Needed: the larger gear of a spur pair that is used twice in a robot, once to roll its wrist and once to pan its camera. That makes 80 a year.

- Shaft: a hollow 15 mm spindle. In the wrist it has a dimple 3.1 mm wide and 1.2 deep, 8 mm from the bearing's face.
- Bearing: in the wrist a 6802 stands right behind the gear; its inner ring is 17.9 mm across, and its outer ring must not be touched.
- Mating pinion: module 0.8, 26 teeth, 5 mm wide, starting 0.5 mm from the bearing's face; centre distance 22 mm.
- Room: 11 mm along the spindle from the bearing, and a radius of 12.9 mm, where cables pass.
- Torque: 3 N m, 4.5 at peak, at 10 rpm, in grease.
- It must come off for service.

A centre distance of 22 mm at module 0.8 means 55 teeth in all, so this gear has 29. Its tip diameter of 24.8 mm clears the cables by 0.5 mm.

At peak the teeth carry 4.5 / 0.0116 = 388 N. Over a width of 5 mm the root sees about 388 / (5 × 0.8 × 0.35) = 277 MPa, so it is 42CrMo4, turned and then hobbed.

A nose of 17.5 mm, 0.5 mm long, rests on the bearing's inner ring only, and puts the teeth level with the pinion's. Behind them a 21 mm hub brings the length to 10.5 mm.

The bore is 15.02 mm and slides on by hand. In the wrist an M3 set screw through the hub stands in the spindle's dimple like a pin: it carries 4.5 / 0.0075 = 600 N, and comes out with a key.

The model, in CadQuery:

```python
"""Spindle gear. The teeth start at z = 0, and the bearing's face is at z = -0.5."""

from math import acos, cos, degrees, pi, radians, sin, tan
import cadquery as cq

SPUR_M = 0.8
SPUR_TEETH = (29, 26)
SPUR_W = 5
SPUR_L = 10.5
SPUR_NOSE = 0.5
SPINDLE_D = 15


def polar(r, angle):
    return r * cos(radians(angle)), r * sin(radians(angle))


def gear_outline(module, teeth):
    """Involute teeth of 20 degrees with a backlash of 0.08 modules, the first on +x."""
    pitch_r = module * teeth / 2
    base, tip, root = pitch_r * cos(radians(20)), pitch_r + module, pitch_r - 1.25 * module
    involute = lambda r: tan(acos(min(base / r, 1))) - acos(min(base / r, 1))
    half = lambda r: degrees((pi / 2 - 0.08) / teeth + involute(pitch_r) - involute(r))
    middle = (base + tip) / 2
    outline = cq.Workplane("XY").moveTo(*polar(root, -half(base)))
    for k in range(teeth):
        a = 360 * k / teeth
        if k > 0:
            outline = outline.lineTo(*polar(root, a - half(base)))
        outline = (
            outline.lineTo(*polar(base, a - half(base)))
            .threePointArc(polar(middle, a - half(middle)), polar(tip, a - half(tip)))
            .lineTo(*polar(tip, a + half(tip)))
            .threePointArc(polar(middle, a + half(middle)), polar(base, a + half(base)))
            .lineTo(*polar(root, a + half(base)))
        )
    return outline.close()


SPUR_SCREW = SPUR_W + 2.5

hub = cq.Workplane("XY").workplane(offset=SPUR_W).circle(21 / 2).extrude(SPUR_L - SPUR_NOSE - SPUR_W)
nose = cq.Workplane("XY").circle(17.5 / 2).extrude(-SPUR_NOSE)  # bears on an inner ring only
screw = cq.Workplane("YZ", origin=(0, 0, SPUR_SCREW)).circle(3 / 2).extrude(12)

result = (
    gear_outline(SPUR_M, SPUR_TEETH[0])
    .extrude(SPUR_W)
    .union(hub)
    .union(nose)
    .faces(">Z")
    .workplane(origin=(0, 0, 0))
    .hole(SPINDLE_D + 0.02)
    .faces("<Z")
    .edges(cq.selectors.RadiusNthSelector(0))
    .chamfer(0.3)
    .cut(screw)
)
```
